A kicking solenoid needs a rear closure that also stands on the robot's base. Datum: the coil's axis, level, 77 mm above the base plate.

- In front: steel shell, 75 mm outside and 69 mm inside; the plate carries its flux to a 25 mm iron plunger
- Plunger bush: 29 mm outside, pressed in
- Three M5 tie rods, 43 mm left, right and below
- Two 10 mm rods behind, 31 mm left and right, with M5 threads; the shell's side must stay flat
- Base: M5 screws from below, 22 mm left and right; 6 mm dowel midway between them
- Coil lead: 7 mm, leaves 29 mm above the axis and must not chafe on steel
- A cushion, 45 mm across, sits on the rear face and pushes forward with 4 kN after an empty shot
- One per robot, six robots a year

The plate is part of the magnetic path, so it must be soft iron or mild steel. At 10 mm thick, the flux crosses π x 29 x 10 = 911 mm² around the bore. The plunger itself has only 491 mm², so the plate is no bottleneck. The outline covers the shell's whole ring except at the lead.

There, an open notch 13 mm wide leaves 3 mm on each side of the cable. It also lets the wound coil go in without threading its lead.

Ten millimetres gives the foot room for M5 threads and a dowel in its lower edge. The dowel takes the cushion's blow: 4,000 N / 28.3 mm² = 141 MPa in shear, without counting on the screws' grip.

The laser cuts the profile, and the mill bores the bush's seat. The rear rods' screws are countersunk on the shell's side. The foot is 60 mm wide, and the plate widens to 102 mm at the tie rods.

CAD program (CadQuery, mm):

```python
"""Rear end plate, drawn lying on its rear face. The origin is on the coil's axis; on the robot, Y points up and Z forward, to the shell."""

from math import radians, tan
import cadquery as cq

PITCH = {2.5: 0.45, 3: 0.5, 4: 0.7, 5: 0.8, 6: 1.0}  # ISO coarse threads
CLEAR = {3: 3.4, 4: 4.5, 5: 5.5, 6: 6.6}  # ISO 273 medium
SLIP = 0.02  # how much larger than its pin a reamed hole is
BASE_Z, BASE_T = 23, 10
BASE_TOP = BASE_Z + BASE_T
DOWEL_D = 6
COIL_Z = 110
END_T = 10
SHELL_D = 75
FORMER_BORE = 29
TIE_HOLES = [(-43, 0), (43, 0), (0, -43)]
LEAD_HOLE = (0, 29)
FOOT_X = 22
TAIL_X = 31
LEAD_NOTCH = 13

TAIL_HOLES = [(-TAIL_X, 0), (TAIL_X, 0)]


def symmetric(half):
    """The corners of an outline, from those of its half at +x."""
    return [*half, *((-x, y) for x, y in reversed(half))]


def bore(profile):
    """A cutter along +Y from the origin, from its half profile (radius, depth)."""
    return cq.Workplane("XY").polyline(profile).close().revolve(360, (0, 0, 0), (0, 1, 0))


def tapped(d, depth):
    """Blind threads, with two pitches of core hole below them."""
    core = round(d - PITCH[d], 1) / 2
    end = depth + 2 * PITCH[d]
    return bore([
        (0, 0), (d / 2, 0), (d / 2, depth), (core, depth),
        (core, end), (0, end + core / tan(radians(59))),
    ])


def dowel_socket(depth):
    """A reamed hole with a 90 degree countersink, ending in the drill's point."""
    r = (DOWEL_D + SLIP) / 2
    sink = (DOWEL_D + 0.8) / 2
    drill = (DOWEL_D - 0.2) / 2
    return bore([
        (0, 0), (sink, 0), (r, sink - r), (r, depth),
        (drill, depth), (0, depth + drill / tan(radians(59))),
    ])


foot_y = BASE_TOP - COIL_Z
outline = symmetric([(30, foot_y), (30, -30), (51, -10), (51, 12), (22, SHELL_D / 2 + 1)])

plate = (
    cq.Workplane("XY")
    .polyline(outline).close()
    .extrude(END_T)
    .edges("|Z and (not (<Y or >X or <X))").fillet(8)
    .edges("|Z and (>X or <X)").fillet(5)
)

plate = (
    plate.faces(">Z").workplane(origin=(0, 0, 0))
    .hole(FORMER_BORE)
    .pushPoints(TIE_HOLES).hole(CLEAR[5])
    .pushPoints(TAIL_HOLES).cskHole(CLEAR[5], 2.24 * 5, 90)  # ISO 10642
    .pushPoints([(0, SHELL_D / 2)])
    .slot2D(2 * (SHELL_D / 2 - LEAD_HOLE[1]) + LEAD_NOTCH, LEAD_NOTCH, 90)
    .cutThruAll()
)

for x in (-FOOT_X, FOOT_X):
    plate = plate.cut(tapped(5, 12).translate((x, foot_y, END_T / 2)))
plate = plate.cut(dowel_socket(9).translate((0, foot_y, END_T / 2)))

result = plate
```
